The vacuum line of a spin coater passes a liquid trap on the cabinet's rear wall. We need its bowl. The operator must see how full it is, and unscrew it by hand to empty it.

The datum is the underside of the trap's head, on the bowl's axis. The head has an M36 × 1.5 thread 12 mm deep in a pocket of 15 mm, and round it a face groove, 40 to 45.4 mm across, with an O-ring of 2 mm cord. A dip tube, 8 mm thick, hangs down to 12 mm below the datum. At least 30 ml should fit below its end.

The wall is 34 mm from the axis. A hose crosses 96 mm below the datum, and the bowl must come off the tube without touching it.

Inside there may be full vacuum, photoresist, PGMEA and isopropanol, at 15 to 35 °C. Each of the 100 machines a year has one.

Polypropylene stands these solvents and is translucent, so the level shows through a 2.5 mm wall. A mould would not pay for 100 a year; the bowl is turned from bar and the grip is milled.

The bore is 28 mm and the floor lies 62 mm below the sealing face. Below the dip tube that leaves 616 mm² × 50 mm = 31 ml. With a 4 mm floor the bowl reaches down 66 mm. To clear the tube it must drop by 11 + 12 = 23 mm, to 89 mm, which is still 7 mm above the hose.

Full vacuum presses the wall with only 0.1 × 16.5 / 2.5 = 0.7 MPa.

The neck is 11 mm long in a 15 mm pocket, so the flat rim closes on the O-ring before the neck can touch bottom. A 3 mm relief at its root lets the thread run out. The rim is 54 mm across and 12 mm high, with eight flutes for wet fingers. They cut 3 mm deep and stop 1.3 mm outside the O-ring's groove.

The part in build123d (millimetres):

```python
"""Trap bowl. The fluted rim that seals on the head lies on z = 0. It holds 31 ml under the dip tube, and the level shows through its wall."""

from build123d import *

LEAD_IN, EDGE = 0.5, 0.3
BOWL_THREAD, BOWL_NECK, BOWL_RELIEF_D, BOWL_RELIEF_W = 36, 11, 33.7, 3  # M36 x 1.5, DIN 76 run-out
BOWL_D, BOWL_BORE, BOWL_H, BOWL_FLOOR, BOWL_RIM_D, BOWL_RIM_H = 33, 28, 66, 4, 54, 12
FLUTES, FLUTE_D, FLUTE_CIRCLE = 8, 12, 60


def half_section(*points):
    """The half section of a round piece, as (radius, height)."""
    return Face(Wire.make_polygon([(r, 0, z) for r, z in points]))


def land(r, low, high, below=0, above=0, slope=1):
    """One diameter of a turned outline, with a chamfer below and above: negative in a bore, and slope times as long as deep."""
    start = [(r - below, low), (r, low + abs(below) * slope)] if below else [(r, low)]
    finish = [(r, high - abs(above) * slope), (r - above, high)] if above else [(r, high)]
    return start + finish


def turned_section(outside, inside=None):
    return half_section(*outside, *reversed(inside or [(0, outside[0][1]), (0, outside[-1][1])]))


def groove_section(floor_d, low, wide):
    """The half section of a groove that is cut from outside."""
    return half_section((floor_d / 2, low), (floor_d, low), (floor_d, low + wide), (floor_d / 2, low + wide))


BOWL_OUTSIDE = [*land(BOWL_D / 2, -BOWL_H, -BOWL_RIM_H, 1), *land(BOWL_RIM_D / 2, -BOWL_RIM_H, 0, LEAD_IN, EDGE), *land(BOWL_THREAD / 2, 0, BOWL_NECK, 0, 1)]
BOWL_INSIDE = [(0, -BOWL_H), (0, BOWL_FLOOR - BOWL_H), *land(BOWL_BORE / 2, BOWL_FLOOR - BOWL_H, BOWL_NECK)]

with BuildPart() as bowl:
    revolve(turned_section(BOWL_OUTSIDE, BOWL_INSIDE), Axis.Z)
    revolve(groove_section(BOWL_RELIEF_D, 0, BOWL_RELIEF_W), Axis.Z, mode=Mode.SUBTRACT)
    with PolarLocations(FLUTE_CIRCLE / 2, FLUTES):
        Hole(FLUTE_D / 2)

result = bowl.part
```
